Users of a rented welding positioner read and work its controls on this front plate, with gloves on, among spatter and dust. It lies on a sheet-steel box front. From the speed knob's centre (right, up, in mm), the box's outline runs from -48.8 to 43.2 across and from -88 to 120.8 in height. The knob has a 26 mm skirt, turns through 300° and sits on an 8 mm bush. An emergency stop with a 16 mm bush is at (0, 84), a lamp of 10 mm at (-24, 84), and switches with 12 mm bushes at (24, 84), (24, 37) and (-24, 37). The speed scale must stay readable for years; 400 plates a year.

A printed scale would wear off under gloves and grit, so the marks are cut into the material. White phenolic laminate, 1 mm thick, takes engraving 0.3 mm deep and stands up to heat better than a film label. It must have a black core under a white face thinner than 0.3 mm, because marks cut into laminate that is white throughout would hardly show.

The scale has 21 marks over the knob's 300°, from 15 to 19.5 mm radius. They begin 2 mm outside the knob's skirt, so they stay visible at every setting.

The three switches are identical, and a user who had to try them to find out which is which could set the table turning. So POWER is engraved at (24, 70), DIRECTION at (24, 23) and MODE at (-24, 23), in letters 3 mm high and 0.3 mm deep. To the right of each nut, in the same letters, stand the lever's positions, up, middle and down: I, O, O for power; F, O, R (forward, off, reverse) for direction; RUN, PEDAL, PEDAL for mode. They begin 10 mm from the switch's centre, clear of the nut, whose corners reach 8.7 mm. The wiring's designer is asked to connect the switches to match these marks.

The plate is 91 x 206 mm, which keeps it at least 0.5 mm inside the box's outline on every side. Each hole is 0.3 mm over its bush. The nuts of the switches and knob clamp the plate to the sheet, so it needs no screws or glue, and a depot can change it with a screwdriver and spanners. The laser cuts outline and holes, and the scale, the switches' names and their lever positions are then engraved.

The part in CadQuery (millimetres):

```python
"""Panel. x is right and y is up, with the speed knob's centre at (-224, 202); the back, on the sheet, is z = 0."""

import cadquery as cq

SHEET = 1.2
COVER_PLAY = 0.6
COVER_OUT = -274
COVER_IN = -179
BOX_OUT = COVER_OUT + SHEET
BOX_IN = COVER_IN - SHEET - COVER_PLAY
PANEL_T, PANEL_W, PANEL_Y, PANEL_Z = 1, 91, (BOX_OUT + BOX_IN) / 2, (115, 321)
CONTROL_Y, CONTROL_STEP, TOP_ROW, MIDDLE_ROW, KNOB_Z = -224, 24, 286, 239, 202
STOP_AT, KNOB_AT, LAMP_AT = (CONTROL_Y, TOP_ROW), (CONTROL_Y, KNOB_Z), (CONTROL_Y - CONTROL_STEP, TOP_ROW)
TOGGLES = [(CONTROL_Y + CONTROL_STEP, TOP_ROW), (CONTROL_Y + CONTROL_STEP, MIDDLE_ROW), (CONTROL_Y - CONTROL_STEP, MIDDLE_ROW)]  # power, direction, mode
TOGGLE_BUSH = 12
BUTTON_BUSH = 16
LAMP_BUSH = 10
POT_BUSH = 8
BUSH_PLAY = 0.3
PANEL_HOLES = [(STOP_AT, BUTTON_BUSH), (KNOB_AT, POT_BUSH), (LAMP_AT, LAMP_BUSH), *[(at, TOGGLE_BUSH) for at in TOGGLES]]
SCALE_R, SCALE_SWEEP, SCALE_TICKS, TICK_W, TICK_DEPTH = (15, 19.5), 300, 21, 0.4, 0.3
SWITCH_MARKS = [("POWER", "I", "O", "O"), ("DIRECTION", "F", "O", "R"), ("MODE", "RUN", "PEDAL", "PEDAL")]  # name, then the lever up, middle and down
FONT_SIZE = 4.2  # its capitals are 3 high
NAME_DROP, MARK_X, MARK_STEP = 14, 10, 5  # from the switch's centre; the nut's corners reach 8.7


def lettering(text, x, y, centred=False):
    """The text's cutter, with its left edge or its centre at x and its mid-height at y."""
    letters = cq.Compound.makeText(text, FONT_SIZE, TICK_DEPTH)
    box = letters.BoundingBox()
    start = (box.xmin + box.xmax) / 2 if centred else box.xmin
    return letters.translate(cq.Vector(x - start, y - (box.ymin + box.ymax) / 2, PANEL_T - TICK_DEPTH))


panel = (
    cq.Workplane("XY")
    .moveTo(PANEL_Y, sum(PANEL_Z) / 2)
    .rect(PANEL_W, PANEL_Z[1] - PANEL_Z[0])
    .extrude(PANEL_T)
    .edges("|Z")
    .fillet(1)
)
for at, d in PANEL_HOLES:
    panel = panel.cut(cq.Workplane("XY").moveTo(*at).circle((d + BUSH_PLAY) / 2).extrude(PANEL_T))

ticks = (
    cq.Workplane("XY", origin=(*KNOB_AT, PANEL_T))
    .polarArray(sum(SCALE_R) / 2, 90 - SCALE_SWEEP / 2, SCALE_SWEEP, SCALE_TICKS)
    .rect(SCALE_R[1] - SCALE_R[0], TICK_W)
    .extrude(-TICK_DEPTH)
)
panel = panel.cut(ticks)

for (x, y), (name, *positions) in zip(TOGGLES, SWITCH_MARKS):
    panel = panel.cut(lettering(name, x, y - NAME_DROP, centred=True))
    for k, mark in enumerate(positions):
        panel = panel.cut(lettering(mark, x + MARK_X, y + (1 - k) * MARK_STEP))

result = panel
```
